The nose of a 1.5 kg floor robot rests on one small swivelling roller.
- It is fixed to a knurled stainless pin, 2 mm in diameter and 12 long, which turns in the eyes of an acetal fork.
- The pin's axis is 9 mm above the floor.
- The fork's cheeks are 9.6 mm apart; its roof is 9.8 mm above the axis.
- The fork swivels about a vertical axis 8 mm from the pin, often on the spot.
- Load: about 3 N in use, and 15 N when the robot is set down nose first.
- Speed: 0.3 m/s on tiles, wood and thin rugs, with grit, hair and damp. It must not mark floors.
- Quantity: 60,000 a year.

With the axis 9 mm up, the roller is 18 mm in diameter, and 0.8 mm remains under the fork's roof. It is 9 mm wide, which gives 0.3 mm of play to each cheek.

The tread is not flat. It falls from radius 9 in the middle to 8.1 at both edges, so on a hard floor the roller bears only on a small patch in the middle and scrubs little when the fork swivels on the spot. The crown is also where the mould's halves meet, and each half draws freely from it.

PA6 is tough enough for the 15 N knock, resists grit and slides well on the acetal cheeks. The bore is 1.98 mm, so the knurled pin grips it and turns with it. Wear then falls where the steel pin turns in the fork's eyes, not on the roller's bore. A lead-in at each end guides the pin. Both faces have a ring recess 3.6 mm deep round the hub.

CAD program (build123d, mm):

```python
"""Caster roller, about its pin, which lies along z; z = 0 is the middle of its width."""

from math import copysign
from build123d import *

DRAFT = 0.7
KNURL_FIT = 0.02  # knurls stand 0.1 proud of their pins and shafts, and are drawn smooth
LEAD_IN = 0.3
SIDES = (-1, 1)  # the two faces, along z
ROLLER_D = 18
ROLLER_WIDTH = 9
ROLLER_PIN = 2


def disc(d, x=0, y=0):
    with BuildSketch() as sketch:
        with Locations((x, y)):
            Circle(d / 2)
    return sketch.sketch


def outline(*points, plane=Plane.XY):
    """A closed outline; a point of four numbers is an arc through the first two to the last two, and a third number rounds that corner."""
    plain = [p[:2] if len(p) == 3 else p for p in points]
    pairs = zip(plain, [*plain[1:], plain[0]])
    face = Face(Wire([Edge.make_three_point_arc(a[-2:], b[:2], b[2:]) if len(b) == 4 else Edge.make_line(a[-2:], b) for a, b in pairs]))
    for *corner, r in (p for p in points if len(p) == 3):
        face = face.fillet_2d(r, face.vertices().sort_by_distance(corner)[:1])
    return Sketch([plane * (face if face.normal_at().Z > 0 else -face)])


def turned(*points, arc=360):
    """The outline (r, z) turned about z; a part of a turn is centred on +x."""
    return Solid.revolve(outline(*points, plane=Plane.XZ).face(), arc, Axis.Z).rotate(Axis.Z, -arc / 2 if arc < 360 else -90)


def prism(sketch, z0, z1, draft=DRAFT):
    """The sketch drawn from z0 to z1, up or down, narrowing by the draft as it goes."""
    solids = []
    for face in sketch.faces():
        solid = Solid.extrude(face.moved(Pos(0, 0, z0)), (0, 0, z1 - z0))
        walls = [f for f in solid.faces() if f.bounding_box().size.Z > abs(z1 - z0) / 2]
        solids.append(solid.draft(walls, Plane((0, 0, z0), z_dir=(0, 0, z1 - z0)), draft) if draft else solid)
    return solids[0] if len(solids) == 1 else Part(solids)


def level_edges(shape, z):
    return [edge for edge in shape.edges() if all(abs((edge @ t).Z - z) < 0.001 for t in (0, 0.3, 0.6))]


def rounded(room, z, r):
    """The room with the edges of its floor, which lies at z, rounded."""
    return room.fillet(r, level_edges(room, z))


def pocket(sketch, z0, z1, draft=DRAFT, root=0):
    add([rounded(solid, z0 if draft < 0 else z1, root) if root else solid for solid in prism(sketch, z0, z1, draft).solids()], mode=Mode.SUBTRACT)


def bore(d, mouth, end, lead=LEAD_IN):
    """A hole with a lead-in at its mouth."""
    add(turned((0, mouth), (d / 2 + lead, mouth), (d / 2, mouth + copysign(lead, end - mouth)), (d / 2, end), (0, end)), mode=Mode.SUBTRACT)


r, half = ROLLER_D / 2, ROLLER_WIDTH / 2
with BuildPart() as roller:
    add(turned((0, -half), (r - 0.9, -half), (r, 0, r - 0.9, half), (0, half)))
    for s in SIDES:
        pocket(disc(2 * r - 4.4) - disc(ROLLER_PIN + 3), s * half, s * 0.9)
        bore(ROLLER_PIN - KNURL_FIT, s * half, 0)

result = roller.part
```
